Carries 5 A at 250 V from a relay socket, through the relay's plastic base, to a flexible lead.

- Datum: the base's underside, on the terminal's centre line.
- Socket: takes a blade 2.5 x 0.5 mm. Its face is 0.5 below the datum and it is 7 deep. Some users solder a wire to the blade instead.
- Base: slot 0.48 x 2.6 mm, running from the datum up to a floor at 2.0. Plugging in pushes the terminal up; unplugging pulls it down. It must not rock.
- Lead: stranded, 1.4 mm over its insulation, soldered on above the base.
- Keep 2.5 mm from the coil's winding, 10.8 above the datum.
- Keep 2.5 mm from the touchable outside, which lies 3.9 mm to one side of the centre line, across a plastic rim 5.3 high.
- Three in each relay: 1,500,000 a year.

One flat blank does everything, so a die pierces and cuts it from 0.5 mm brass strip, the socket's own blade thickness. Barrel silvering follows.

The blade ends 7.4 below the datum, which is 6.9 inside the socket. Its round tip leads it in, and an eye of 1.2 x 2.2 mm takes a soldered wire.

Shoulders 3.4 mm wide seat on the base's floor and take the pull of unplugging. After insertion a 0.9 mm wide barb is driven 0.25 mm out of the blade under the base, and takes the push of plugging in. Its thin end reaches 0.4 mm into the socket. The slot is 0.02 mm tight, against rocking.

Above the shoulders the tag narrows to 2.4 mm, because 3.9 – 1.2 leaves 2.7 mm to the outside. It stops at 7.8, 3.0 below the winding. The lead goes in a 1.2 mm hole. Beside it 0.6 mm² of brass remains, for 8.3 A/mm² at 5 A.

The model, in FreeCAD:

```python
"""Common terminal. The lead is soldered in the hole of its tag."""

import FreeCAD as App
import Part
from FreeCAD import Vector

FLOOR = 2
PIN_W, PIN_T, PIN_TIP = 2.5, 0.5, -7.4
EYE_L, EYE_W, EYE_Y = 2.2, 1.2, -5.5
SHOULDER_W, SHOULDER_TOP = 3.4, 3.2
TAG_W = 2.4
TAG_HOLE = 1.2
COMMON_TOP = 7.8
COMMON_HOLE_Y = COMMON_TOP - TAG_W / 2
STAKE_L = 0.9
STAKE_H = 0.25
STAKE_W = 0.9


def solder_tag(top):
    return [(SHOULDER_W / 2, FLOOR), (SHOULDER_W / 2, SHOULDER_TOP), (TAG_W / 2, SHOULDER_TOP + (SHOULDER_W - TAG_W) / 2), (TAG_W / 2, top)]


def upright_edges(shape):
    return [e for e in shape.Edges if e.BoundBox.ZLength > PIN_T / 2]


head = solder_tag(COMMON_TOP)
top_r = 0.8
stake_y = 0

half = [(PIN_W / 2, FLOOR), *head]
pin_end = PIN_TIP + PIN_W / 2

tip = Part.Arc(Vector(-PIN_W / 2, pin_end, 0), Vector(0, PIN_TIP, 0), Vector(PIN_W / 2, pin_end, 0)).toShape()
points = [(PIN_W / 2, pin_end), *half]
sides = Part.makePolygon([Vector(x, y, 0) for x, y in points + [(-x, y) for x, y in reversed(points)]])
piece = Part.Face(Part.Wire([tip] + sides.Edges)).extrude(Vector(0, 0, PIN_T))

# Shoulder corners, then the top of the tag
piece = piece.makeFillet(0.15, [e for e in upright_edges(piece) if 0 < e.CenterOfMass.y < head[-2][1] + 0.1])
piece = piece.makeFillet(top_r, [e for e in upright_edges(piece) if e.CenterOfMass.y > COMMON_TOP - 0.01])

eye_r = EYE_W / 2
eye_top = EYE_Y + EYE_L / 2 - eye_r
eye_bottom = EYE_Y - EYE_L / 2 + eye_r
eye = Part.Wire([
    Part.Arc(Vector(eye_r, eye_top, 0), Vector(0, eye_top + eye_r, 0), Vector(-eye_r, eye_top, 0)).toShape(),
    Part.LineSegment(Vector(-eye_r, eye_top, 0), Vector(-eye_r, eye_bottom, 0)).toShape(),
    Part.Arc(Vector(-eye_r, eye_bottom, 0), Vector(0, eye_bottom - eye_r, 0), Vector(eye_r, eye_bottom, 0)).toShape(),
    Part.LineSegment(Vector(eye_r, eye_bottom, 0), Vector(eye_r, eye_top, 0)).toShape(),
])
eye = Part.Face(eye).extrude(Vector(0, 0, PIN_T))
hole = Part.makeCylinder(TAG_HOLE / 2, PIN_T, Vector(0, COMMON_HOLE_Y, 0))
piece = piece.cut(eye).cut(hole)

# The stake is pushed out of the lower face and leaves its dent in the upper one
stake = Part.makePolygon([
    Vector(-STAKE_W / 2, stake_y - STAKE_L, 0),
    Vector(-STAKE_W / 2, stake_y, -STAKE_H),
    Vector(-STAKE_W / 2, stake_y, 0),
    Vector(-STAKE_W / 2, stake_y - STAKE_L, 0),
])
stake = Part.Face(stake).extrude(Vector(STAKE_W, 0, 0))
piece = piece.fuse(stake).cut(stake.translated(Vector(0, 0, PIN_T)))

result = piece.removeSplitter()
Part.show(result)
```
